The ram rod joins a press's piston to its tool. Datum: the shoulder against which a link plate is clamped; heights in mm.

**Below:** the link, 6.35 thick, has a 14.2 hole with two flats 12.2 apart, and must not turn on the rod. Under it a tool holder screws on, M12 × 1.25, thread 17 deep.

**Above:** a 20 mm bronze bush and rubber seals, whose lips close to 19.1 when free. The rod goes in through them lower end first. From 187.5 up, a hub, the piston and a second hub (84 together, 14 H8 bores) are stacked on it. An upper rod follows, with a 14 H7 register 12 deep, then M12 × 1.25 to 32 deep.

Both threads are tightened to 30 N m, about 12.5 kN. Pressing force is 2,240 N, speed 300 mm/s, air unoiled. 300 a year.

Seals on unoiled air need a hard, smooth surface, so the rod is C45, ground and hard chromed to run in the 20 mm bush. The ends are turned first, and masked in the chrome bath: 0.015 of chrome a side would take the upper seat from 13.985 to 14.015, too big for a 14 mm bore at its low limit, and would tighten the threads.

Tightening 30 N m needs a spanner, but flats on the full diameter would cut the seals on the way in. So the first 10 mm above the shoulder are a neck of 18.8 mm, smaller than the free lips, and the 16 mm flats lie on that.

Below the shoulder, a 14 mm key with 12 mm flats holds the link. It is 6 mm long, shorter than the link, so that the holder clamps the plate. The M12 stud ends 23 mm down, 0.35 mm short of the thread's end in the holder.

Above, one 13.985 mm seat, 93 mm long, centres hubs, piston and upper rod together. An M12 stud draws them tight. At its 10 mm undercut, 12.5 kN makes 159 MPa, which C45 carries.

The model, in CadQuery:

```python
"""Ram rod. The shoulder for the link is z = 0."""

import cadquery as cq

SIDES = (-1, 1)
M6 = 6
M8 = 8
M12 = 12
M16 = 16
UNDERCUT_D, UNDERCUT_W = {M6: 4.4, M8: 6, M12: 10, M16: 13.7}, {M6: 2, M8: 2, M12: 3, M16: 3}  # thread undercuts after DIN 76
EDGE = 0.5  # usual chamfer
TABLE_TOP = 75
COLUMN_H = 300
HEAD_T = 10
HEAD_Z = TABLE_TOP + COLUMN_H
HEAD_TOP = HEAD_Z + HEAD_T
ROD_D = 20
STROKE = 125
BUMPER_PROUD = 1  # the bumper gives this much, then the stop sleeve's steel rim lands and sets the depth
RAM_UP = STROKE - BUMPER_PROUD
ROD_PLAY, CHROME = 0.04, 0.015  # f8 over the hard chrome
GROUND_ROD_D = ROD_D - ROD_PLAY - 2 * CHROME
CAP_H = 28
BARREL_L = 190
ROD_LEAD = 1.5
PILOT_H = 6.5
PISTON_H = 50
PISTON_BORE = 14
HUB_L = 17
STACK_L = PISTON_H + 2 * HUB_L
REGISTER_PLAY = 0.015
REGISTER_L = 9
REGISTER_LEAD = 2
STUD_L = 18
BARREL_Z = HEAD_TOP + CAP_H
PISTON_Z = BARREL_Z + BARREL_L - PILOT_H - RAM_UP - PISTON_H
RAM_SHOULDER_Z = 218  # with the ram up, fingers have 32 between the link and the spigot, and 25 under the screw heads
RAM_NECK_D, RAM_NECK_L, RAM_FLATS, RAM_FLATS_L = 18.8, 10, 16, 9  # the spanner flats lie on a neck that passes inside the seals' lips
RAM_END_L = 23
KEY_D = 14
KEY_FLATS = 12
KEY_L = 6
RAM_L = PISTON_Z - HUB_L - RAM_SHOULDER_Z
RAM_TOP = RAM_L + STACK_L + REGISTER_L + REGISTER_LEAD + STUD_L

r, neck, key, stud = GROUND_ROD_D / 2, RAM_NECK_D / 2, KEY_D / 2, M12 / 2
seat, seat_end = (PISTON_BORE - REGISTER_PLAY) / 2, RAM_L + STACK_L + REGISTER_L
groove, groove_w = UNDERCUT_D[M12] / 2, UNDERCUT_W[M12]
stud_z = seat_end + REGISTER_LEAD

# Half section (radius, z)
profile = [
    # Key for the link and stud for the holder
    (0, -RAM_END_L),
    (stud - 1, -RAM_END_L),
    (stud, 1 - RAM_END_L),
    (stud, -KEY_L - groove_w),
    (groove, -KEY_L - groove_w),
    (groove, -KEY_L),
    (key - EDGE, -KEY_L),
    (key, EDGE - KEY_L),
    (key, 0),
    # Neck and ground rod
    (neck, 0),
    (neck, RAM_NECK_L),
    (r, RAM_NECK_L + ROD_LEAD),
    (r, RAM_L),
    # One seat centres the hubs, the piston and the upper rod, and the stud draws them together
    (seat, RAM_L),
    (seat, seat_end),
    (stud, stud_z),
    (groove, stud_z),
    (groove, stud_z + groove_w),
    (stud, stud_z + groove_w),
    (stud, RAM_TOP - 1),
    (stud - 1, RAM_TOP),
    (0, RAM_TOP),
]
rod = cq.Workplane("XZ").polyline(profile).close().revolve(360, (0, 0), (0, 1))

# Spanner flats upward from the shoulder, key flats downward
for flats, length in ((RAM_FLATS, RAM_FLATS_L), (KEY_FLATS, -KEY_L)):
    rod = rod.cut(
        cq.Workplane("XY")
        .pushPoints([(0, s * (flats + ROD_D) / 2) for s in SIDES])
        .rect(ROD_D, ROD_D)
        .extrude(length)
    )

result = rod
```
